An optical encoder on the back of a motor needs a base that aims its lamp and places its circuit board; from the motor's rear face, where a 19 mm bore is free for 1.9 mm forward, the board's front lies at 16 mm on three 8 mm posts with M2 studs (radius 15 mm; 30, 150, 270°), located by two 2 mm dowels at that radius (60, 210°). The lamp has a 5.4 mm flange, stands 5.2 mm tall with leads 2.54 mm apart, and must point rearward at radius 11 mm (90°), staying clear of a code disc at 13.6 mm; its wires go out to the board at radius 16 mm. A 5.9 mm shaft turns in the centre, M2 screws hold the base to the motor at radius 14.8 mm (120, 300°), the cover's bore is 36.8 mm, the air reaches 90 °C, and 3,000 are built a year.

Lamp, disc and sensor must line up with the shaft, so the base centres itself in the motor's own 19 mm bore with an 18.97 mm pilot. At 1.5 mm long the pilot stays out of the space ahead. The part is turned from 6061-T6 and then milled from behind.

Board height minus post length gives the 8 mm thickness. That is also enough for 4.8 mm of M2 thread under each post and for dowels pressed 5.5 mm deep, which stand square over their length.

The lamp sits in a 5.5 mm seat, 3 mm deep, so its lens ends at 10.2 mm, 3.4 mm short of the disc. From the seat a 4 mm slot runs out to the rim through the full thickness. The lamp's flange rests on the slot's two sides, and its wires leave through it without a drilled passage. The centre hole is 7 mm, and the rim is 35.6 mm, 0.6 mm a side inside the cover.

The part in CadQuery (millimetres):

```python
"""Encoder base."""

from math import cos, radians, sin, tan
import cadquery as cq

FRAME_D = 38
TOP = 90
EDGE = 0.3
SPIGOT_PLAY = 0.03
BEARING_D = 19
BASE_D, BASE_T, BASE_BORE, BASE_PILOT_L = 35.6, 8, 7, 1.5
BASE_SCREW_ANGLES = (120, 300)
BASE_SCREW_R = 14.8
TRACK_R, LED_SEAT_D, LED_SEAT_L, LED_SLOT = 11, 5.5, 3, 4
POST_ANGLES = (30, 150, 270)
POST_R = 15
DOWEL_ANGLES = (60, 210)
DOWEL_D = 2
DOWEL_IN = 5.5
DOWEL_DRILL = 1.85
DOWEL_DRILL_L = 6.2
M2_HOLE = 2.4
M2_SHORT = (2, 0.4, 4.8, 5.8)


def polar(r, angle):
    return r * cos(radians(angle)), r * sin(radians(angle))


def turned(*corners):
    """A turned solid, from the (radius, z) corners of its half section."""
    return cq.Workplane("XZ").polyline(corners).close().revolve(360, (0, 0, 0), (0, 1, 0))


def tap_form(d, pitch, thread, drill):
    """A tapped hole that goes down from z = 0, with its drill's point."""
    core = (d - pitch) / 2
    return turned((0, 0), (d / 2, 0), (d / 2, -thread), (core, -thread), (core, -drill), (0, -drill - core / tan(radians(59)))).val()


pilot, rim = (BEARING_D - SPIGOT_PLAY) / 2, BASE_D / 2
base = turned((BASE_BORE / 2, -BASE_PILOT_L), (pilot - EDGE, -BASE_PILOT_L), (pilot, EDGE - BASE_PILOT_L), (pilot, 0), (rim - EDGE, 0), (rim, EDGE),
              (rim, BASE_T - EDGE), (rim - EDGE, BASE_T), (BASE_BORE / 2, BASE_T))

# Round-ended notch from the track outward
notch = (
    cq.Workplane("XY")
    .center(*polar(TRACK_R + FRAME_D / 8, TOP))
    .slot2D(FRAME_D / 4 + LED_SLOT, LED_SLOT, TOP)
    .extrude(BASE_T, both=True)
)

post_tap = tap_form(*M2_SHORT)
dowel_hole = tap_form(DOWEL_D, DOWEL_D - DOWEL_DRILL, DOWEL_IN, DOWEL_DRILL_L)

result = (
    base.cut(notch)
    .faces(">Z")
    .workplane(origin=(0, 0, BASE_T))
    .pushPoints([polar(TRACK_R, TOP)])
    .hole(LED_SEAT_D, LED_SEAT_L)
    .pushPoints([polar(BASE_SCREW_R, angle) for angle in BASE_SCREW_ANGLES])
    .hole(M2_HOLE)
    .pushPoints([polar(POST_R, angle) for angle in POST_ANGLES])
    .cutEach(lambda loc: post_tap.moved(loc), useLocalCoords=True)
    .pushPoints([polar(POST_R, angle) for angle in DOWEL_ANGLES])
    .cutEach(lambda loc: dowel_hole.moved(loc), useLocalCoords=True)
)
```
